One person carries our benchtop pump in one hand, by hooking four fingers forward under the front edge of an opening in the roof. That edge takes the weight, 46 N. What we need is the pocket below it: it gives the fingers room, bears their pressure and keeps drips and dirt out of the electronics.

The opening is 88 mm across and 40 mm from front to rear, in a roof of 1.5 mm stainless 304. Measured from its centre, the roof's underside is flat from 50 mm ahead to 100 mm behind, and for 75 mm to each side. The pocket must be fixed from below, without a gap. Hands may be gloved, and the inside is wiped with 70% ethanol. We make 2,000 pumps a year with one pocket each; a small tool is acceptable, a large one is not.

A pocket folded from sheet would have seams just where fingers and cloth go. I draw it from 0.8 mm stainless 304, which can be welded to the roof and stands ethanol. The piece is only 108 × 76 mm, so the press tool stays small.

The hollow is 88 mm wide, as the opening, but 56 mm long. Set 10 mm ahead of the opening's centre, it runs on for 18 mm under the roof's front edge, and that is where the fingers hook in. It is 20 mm deep.

The corners have 10 mm radius and the floor's edge 4 mm, so the sheet flows without tearing; a depth of twice the corner radius can be drawn in one stroke.

A rim 10 mm wide surrounds the hollow. Its inner 4 mm are rounded, and the flat rest lies against the roof for the weld. Behind the opening it still laps the roof by 8 mm.

The part in OpenSCAD (millimetres):

```openscad
// Handle. The origin is the middle of the hollow, 10 mm ahead of the opening's centre;
// x runs across, and z = 0 is the rim's top, which lies against the roof's underside.

$fn = 96;

POCKET = [88, 56];
POCKET_DEPTH = 20;
POCKET_R = 10;
POCKET_RIM = 10;
POCKET_T = 0.8;
POCKET_FILLET = 4;  // at the floor and at the rim, on the hollow's side

STEPS = $fn / 4;  // facets in a quarter turn

function arc(c, r, from, to) =
    [for (i = [0 : STEPS]) let (a = from + (to - from) * i / STEPS) c + r * [cos(a), sin(a)]];

function reverse(list) = [for (i = [len(list) - 1 : -1 : 0]) list[i]];

// The hollow's wall from floor to rim, as [distance from the corner's axis, z]:
// the punch as it is, the die's room when grown by the sheet.
function pocket_form(grow) = concat(
    arc([POCKET_R - POCKET_FILLET, POCKET_FILLET - POCKET_DEPTH], POCKET_FILLET + grow, -90, 0),
    arc([POCKET_R + POCKET_FILLET, -POCKET_FILLET], POCKET_FILLET - grow, 180, 90)
);

// A rounded rectangle around the pocket's four corner axes, at height z.
function ring(r, z) = [
    for (q = [0 : 3], i = [0 : STEPS])
        let (
            a = 90 * (q + i / STEPS),
            x = (q == 0 || q == 3 ? 1 : -1) * (POCKET[0] / 2 - POCKET_R),
            y = (q < 2 ? 1 : -1) * (POCKET[1] / 2 - POCKET_R)
        )
        [x + r * cos(a), y + r * sin(a), z]
];

// Carries a profile around the pocket and closes its first and last rings.
module sweep(profile) {
    m = 4 * (STEPS + 1);
    n = len(profile);
    polyhedron(
        points = [for (p = profile) each ring(p[0], p[1])],
        faces = concat(
            [[for (j = [0 : m - 1]) j]],
            [for (i = [0 : n - 2], j = [0 : m - 1])
                let (k = (j + 1) % m)
                [i * m + j, (i + 1) * m + j, (i + 1) * m + k, i * m + k]],
            [[for (j = [m - 1 : -1 : 0]) (n - 1) * m + j]]
        ),
        convexity = 6
    );
}

module handle() {
    sweep(concat(
        pocket_form(POCKET_T),
        [[POCKET_R + POCKET_RIM, -POCKET_T], [POCKET_R + POCKET_RIM, 0]],
        reverse(pocket_form(0))
    ));
}

handle();
```
